Ducks and geese up to 7 kg are pushed down an upright channel until this piece stops them. Users lean on the bird with up to 300 N, margin included, sometimes to one side. Measure from the middle of the base below, with x towards the user: the underside sits 124 mm up there and falls 5° to the front.

Two webs, with outer faces 15.75 mm either side of the centre line, support it from x = -54 to 49 mm and are welded to it. The channel, 26.5 mm wide with 7 mm corner radii, passes up through it leaning back 10°, its back at x = 26 mm. A 19 mm bar swings forward and down out of the channel, so its path must stay open. Blood and brushing are daily, and hands work all round it. We build 400 a year.

The bar's path decides the shape: a plate with a slot open to the front. The slot is 27.1 mm wide, 0.3 mm a side over the channel, and about 50 mm deep. Its closed end has 7 mm corners to match the channel's bends. The plate slides on from behind and is welded against the channel's back. The weld runs on unbroken along both sides of the channel, since the 0.3 mm gaps there are closed below by the webs and would hold blood.

It is 3 mm stainless 304, laser cut and tumbled, then passivated after welding. At 152 × 124 mm it gives the bird a seat on both sides of the channel and overhangs each web by 46 mm. With 300 N along one side edge, 13,900 N·mm over the 103 mm that the web supports gives about 90 MPa.

The outer corners are rounded to 18 mm and the slot's front corners to 10 mm, since hands and birds brush past them. The slope lets wash water run off the front.

The part in OpenSCAD (millimetres):

```openscad
/*
Platform, drawn flat, with x to the front.

The origin is the middle of its underside, which sits 124 mm above the middle of the base's top.
The 5 degree slope is given when it is put in place.
*/

$fn = 96;

SHEET_T = 3;
CHANNEL_BEND_R = 4;
LEAN = 10;
PIVOT_X = 51.5; // from the middle of the base's top
PIVOT_H = 70;
CHANNEL_W = 26.5;
CHANNEL_BACK = -16;
PLATFORM_L = 152;
PLATFORM_W = 124;
PLATFORM_R = 18;
PRONG_R = 10;
PLATFORM_H = 124; // its underside, over the base's middle
PLATFORM_SLOPE = 5; // it falls to the front
SLOT_PLAY = 0.3;
CHANNEL_R = CHANNEL_BEND_R + SHEET_T;

// a point on the channel's back, from the platform's origin: level, then along the slope
back_x = PIVOT_X + CHANNEL_BACK * cos(LEAN);
back_z = PIVOT_H + CHANNEL_BACK * sin(LEAN) - PLATFORM_H;
back = [
    back_x * cos(PLATFORM_SLOPE) - back_z * sin(PLATFORM_SLOPE),
    back_x * sin(PLATFORM_SLOPE) + back_z * cos(PLATFORM_SLOPE)
];
slot_end = back[0] - (SHEET_T - back[1]) * tan(LEAN + PLATFORM_SLOPE); // against the channel's back

module rounded_rect(l, w, r) {
    offset(r = r)
        square([l - 2 * r, w - 2 * r], center = true);
}

module slot() {
    translate([slot_end + PLATFORM_L / 2, 0])
        rounded_rect(PLATFORM_L, CHANNEL_W + 2 * SLOT_PLAY, CHANNEL_R);
}

module platform() {
    linear_extrude(height = SHEET_T)
        // rounds the prongs' corners at the slot's mouth
        offset(r = PRONG_R)
            offset(delta = -PRONG_R)
                difference() {
                    rounded_rect(PLATFORM_L, PLATFORM_W, PLATFORM_R);
                    slot();
                }
}

platform();
```
